This is the left wall of a hot-air duct over a fan deck. Datum: the air-side face, its foot on the deck, its rear edge. The duct is 1196 long and 967 high.

- Deck: three M6 threads, 15 outside the face, 118, 598 and 1078 from the rear edge.
- Front wall, and a sheet above the hatch: spot welded on.
- Rear: a removable hatch, with M6 screws 15 outside the face at heights of 43, 413 and 783.
- Inside: a diffuser and six level runners are spot welded on. The runners carry one side of eleven trays, 0.8 kN. A tray retainer takes two M6 screws, 30.5 from the rear edge, at heights of 245 and 745.

The air reaches about 125 °C, with glowing ribbons close by, and pushes outward with some 200 Pa. The painted frame begins 56 outside the face. Nothing else may stand in the air. 100 a year.

Heat rules out paint and zinc, so the wall is 304 sheet, 1.52 thick.

All four edges are folded outward by 27. These flanges stiffen the sheet against 200 Pa, and give the deck, front wall and hatch something to join to without standing in the air. With the screws 15 out, a 14 mm washer clears the bend and still lies on the flange. The flanges end 29 short of the painted frame, which keeps an air gap there.

The foot flange has 7 mm clearance holes for the deck's threads. Where screws come from the hatch and the retainer, 1.5 mm is too thin to tap. There I put 8.7 mm holes for pressed-in M6 nuts: three in the rear flange and two in the wall.

Everything is laser cut flat, with relieved corners, then folded to a pan in four strokes. At this volume a pressing tool wouldn't pay.

CAD program (build123d, mm):

```python
"""Left duct wall. The origin is the middle of the air-side face; x runs to the front, y up and z outward, away from the air."""

from build123d import *

DEPTH = 1750
HEIGHT = 2000
THIN = 1.52
PLATE = 4.76
COARSE = {5: 5.8, 6: 7, 8: 10}  # ISO 273 clearance holes, coarse series, where a panel meets a welded frame
CLINCH_HOLE = {4: 5.4, 6: 8.7}
POST = 63.5
RAIL = 50.8
HEAD_H = 95.25
HEAD_LOW = HEIGHT - HEAD_H
SIDE_RAIL_Z = 995
UPRIGHT_Y = 410
CHAMBER_Y = UPRIGHT_Y + POST
UPPER_SIDE = (DEPTH - POST - CHAMBER_Y, HEAD_LOW - SIDE_RAIL_Z - RAIL / 2, 3, 1)
CHAMBER_MID = CHAMBER_Y + UPPER_SIDE[0] / 2
DECK_Z = SIDE_RAIL_Z + RAIL / 2
DECK_TOP = DECK_Z + PLATE
BEARER_X = 695
DECK_SCREW_V = (-480, 0, 480)
DUCT_W, DUCT_L, DUCT_FLANGE, DUCT_TOP = 1360, 1196, 27, HEIGHT - 8
DUCT_H = DUCT_TOP - DECK_TOP
DUCT_Z = DECK_TOP + DUCT_H / 2
DUCT_FRONT = CHAMBER_MID - DUCT_L / 2
HATCH_H = 824
HATCH_Z = DECK_TOP + 1 + HATCH_H / 2
HATCH_SCREWS = [(x, v) for x in (-BEARER_X, BEARER_X) for v in (-370, 0, 370)]
TRAYS = 11
TRAY_LOW = 1240
TRAY_PITCH = 56
FRONT_FLANGE = 11
REAR_FLANGE = 14
TRAY_END_PLAY = 3
TRAY_Z = [TRAY_LOW + k * TRAY_PITCH for k in range(TRAYS)]  # fine steps, 50 kW, then 9 x 100 kW
TRAY_Y = DUCT_FRONT + TRAY_END_PLAY + FRONT_FLANGE
RIBBON_T = 0.5
RIBBON_PITCH = 26
RIBBON_BENDS = 14
RIBBONS = 3
RIBBON_STEP = RIBBON_BENDS * RIBBON_PITCH + RIBBON_T
COLLAR_L = 12
RIBBON_Y = COLLAR_L + THIN + RIBBON_T / 2
TRAY_L = 2 * RIBBON_Y + RIBBONS * RIBBON_STEP - RIBBON_T
STACK_Z = (TRAY_Z[0] + TRAY_Z[-1]) / 2
RETAINER_HOLE = 17
RETAINER_V = 250
RETAINER_Y = TRAY_Y + TRAY_L + REAR_FLANGE
EARTH_STRIP_Y = TRAY_Y + TRAY_L + THIN
EARTH_STRIP_HOLE = 30
STRIP_SCREW_Y = {-1: RETAINER_Y + RETAINER_HOLE, 1: EARTH_STRIP_Y + EARTH_STRIP_HOLE}  # in the left and the right wall


def drill(points, d, plane=Plane.XY, depth=None):
    """Holes square to a plane of the piece being built: through all, or depth to each side of it."""
    if points:
        with Locations(*[plane.location * Pos(*point) for point in points]):
            Cylinder(d / 2, 2 * (depth or HEIGHT), mode=Mode.SUBTRACT)


def bent(points, t, r=None):
    """Section of a sheet of thickness t along a middle line, with inside radius r at each corner."""
    r, line = r or t, [Vector(*point) for point in points]
    ways = [(b - a).normalized() for a, b in zip(line, line[1:])]
    normals = [Vector(-way.Y, way.X) for way in ways]
    mitres = [normals[0], *[(a + b) / (1 + a.dot(b)) for a, b in zip(normals, normals[1:])], normals[-1]]
    left, right = ([point + mitre * side * t / 2 for point, mitre in zip(line, mitres)] for side in (1, -1))
    with BuildSketch() as section:
        Polygon(*[(point.X, point.Y) for point in right + left[::-1]], align=None)
        for k in range(1, len(line) - 1):
            inside, outside = (left, right) if ways[k - 1].cross(ways[k]).Z > 0 else (right, left)
            for corner, radius in ((inside[k], r), (outside[k], r + t)):
                fillet(section.vertices().sort_by_distance(corner)[0], radius)
    return section.sketch


def channel(w, depth, t):
    """Section of a U, w wide outside, its back on the first axis and its legs reaching to depth."""
    half, back = (w - t) / 2, t / 2 if depth > 0 else -t / 2
    return bent([(-half, depth), (-half, back), (half, back), (half, depth)], t)


def pan(w, h, depth, t):
    """A sheet with four folded edges and relieved corners; its outside face lies on z = 0."""
    extrude(Plane.XZ * channel(w, depth, t), h / 2 - 2 * t, both=True)
    extrude(Plane.YZ * channel(h, depth, t), w / 2 - 2 * t, both=True)


hand = -1

flange_hole = BEARER_X - DUCT_W / 2
y = STRIP_SCREW_Y[hand]
with BuildPart() as part:
    pan(DUCT_L, DUCT_H, DUCT_FLANGE, THIN)
    drill([(v, flange_hole) for v in DECK_SCREW_V], COARSE[6], Plane.XZ.offset(DUCT_H / 2), THIN)
    drill([(HATCH_Z + v - DUCT_Z, flange_hole) for _, v in HATCH_SCREWS[:3]], CLINCH_HOLE[6], Plane.YZ.offset(hand * DUCT_L / 2), THIN)
    drill([(hand * (y - CHAMBER_MID), STACK_Z + v - DUCT_Z) for v in (-RETAINER_V, RETAINER_V)], CLINCH_HOLE[6])

result = part.part
```
